In a prosthetic knee's hydraulic damper the piston runs in a replaceable liner inside an aluminium body. Oil from the chamber above the piston must get down to valves near the liner's foot. Heights are from the liner's lower end.

- Piston: 24 mm nominal, with PTFE rings, on a 10 mm rod that leaves through the top, moving at up to 0.2 m/s. At full stretch its full diameter ends at 64.7 mm.
- Body: a 27 mm seat up to 4.5 mm, then a 28 mm bore. A valve port opens into that bore at 7 mm.
- At the top, a washer and gland press down at 69.5 mm.
- Up to 200 bar in the chamber below the piston or in the one above it, with little in the other; the two must not leak into each other.
- Clean hydraulic oil, millions of strokes.
- 1,500 a year.

The oil can come down outside the liner, which saves a long drilling in the body. So the tube is 26.4 mm outside over most of its length and leaves a 0.8 mm gap in the 28 mm bore.

That makes the wall 1.2 mm. With 200 bar inside, the hoop stress is 20 × 24 / (2 × 1.2) = 200 MPa; with 200 bar outside, it is 20 × 26.4 / (2 × 1.2) = 220 MPa in compression. S355 yields at 355 MPa and bears either load once. But pressure first inside and then outside swings the wall by ±210 MPa, and over millions of strokes S355 endures only about ±200 MPa. So the liner is made of 42CrMo4, quenched and tempered to at least 1000 MPa, which endures about ±400 MPa. It also gives the PTFE rings a steel bore to run on. It is turned from tube that is already quenched and tempered, since so thin a wall would warp in quenching, and honed.

Six 2 mm ports at 66.7 mm let the oil out, just above the piston's full diameter at its highest, so in use its rings never cross them. At 0.2 m/s the oil passes them at about 4 m/s. The rings do cross them once, when the piston is put in from the top, and sharp inner edges could nick the rings. So these edges are rounded by 0.3 mm, before the bore is honed.

The foot fits the 27 mm seat and has an O-ring groove. Only 0.7 mm of wall is left under the groove, but it is just 1.3 mm wide and the thicker metal on both sides supports it. Being smaller than the bore above, its seal slides past the valve port without being cut. A 27.95 mm collar centres the top, and a chamfer there leads the piston's rings in.

The model, in FreeCAD:

```python
"""Cylinder liner of 42CrMo4, quenched and tempered to at least 1000 MPa. Its lower end lies at z = 41, so heights here are 41 mm more than in the brief."""

import math
import FreeCAD as App
import Part
from FreeCAD import Vector


def sin(angle):
    return math.sin(math.radians(angle))


def cos(angle):
    return math.cos(math.radians(angle))


BORE, JACKET, LINER_SEAT, JACKET_Z = 24, 28, 27, 45.5  # the liner's seat is narrower than the jacket, so that its seal passes the ports freely
LINER_Z = 41
LINER_TOP = 110.5
PORT_D, PORT_DEPTH, PORT_Z = 2, 3, LINER_TOP - 2.8
LINER_PORTS = [(Vector(14 * cos(a), 14 * sin(a), PORT_Z), Vector(-cos(a), -sin(a), 0)) for a in range(0, 360, 60)]
PORT_ROUNDING = 0.3  # on the ports' inner edges, which the piston's rings cross when it is put in
LINER_RING = (25.4, 1.3, LINER_Z + 1.6)  # an O-ring's groove: root, width, z


def turned(profile):
    """Revolves a profile of diameters and heights about z."""
    points = [Vector(d / 2, 0, z) for d, z in profile]
    face = Part.Face(Part.makePolygon(points + points[:1]))
    return face.revolve(Vector(0, 0, 0), Vector(0, 0, 1), 360)


def groove(d, ring):
    root, width, z = ring
    return [(d, z), (root, z), (root, z + width), (d, z + width)]


def liner_blank():
    foot, land, waist = LINER_SEAT - 0.05, JACKET - 0.05, BORE + 2.4
    return turned([(BORE, LINER_Z), (foot - 2 * 0.4, LINER_Z), (foot, LINER_Z + 0.4), *groove(foot, LINER_RING),
                   (foot, JACKET_Z), (waist, JACKET_Z), (waist, LINER_TOP - 1.5), (land, LINER_TOP - 1.5),
                   (land, LINER_TOP), (BORE + 2 * 0.6, LINER_TOP), (BORE, LINER_TOP - 0.6)])


liner = liner_blank()
liner.rotate(Vector(0, 0, 0), Vector(0, 0, 1), 30)  # turned so that the seam of its round faces lies between the ports, clear of their rounding
liner = liner.cut([Part.makeCylinder(PORT_D / 2, PORT_DEPTH, at, along) for at, along in LINER_PORTS])
rims = [e for e in liner.Edges
        if abs(e.CenterOfMass.z - PORT_Z) < 1
        and all(math.hypot(v.X, v.Y) < BORE / 2 + 0.1 for v in e.Vertexes)]
liner = liner.makeFillet(PORT_ROUNDING, rims)

result = liner
Part.show(result)
```
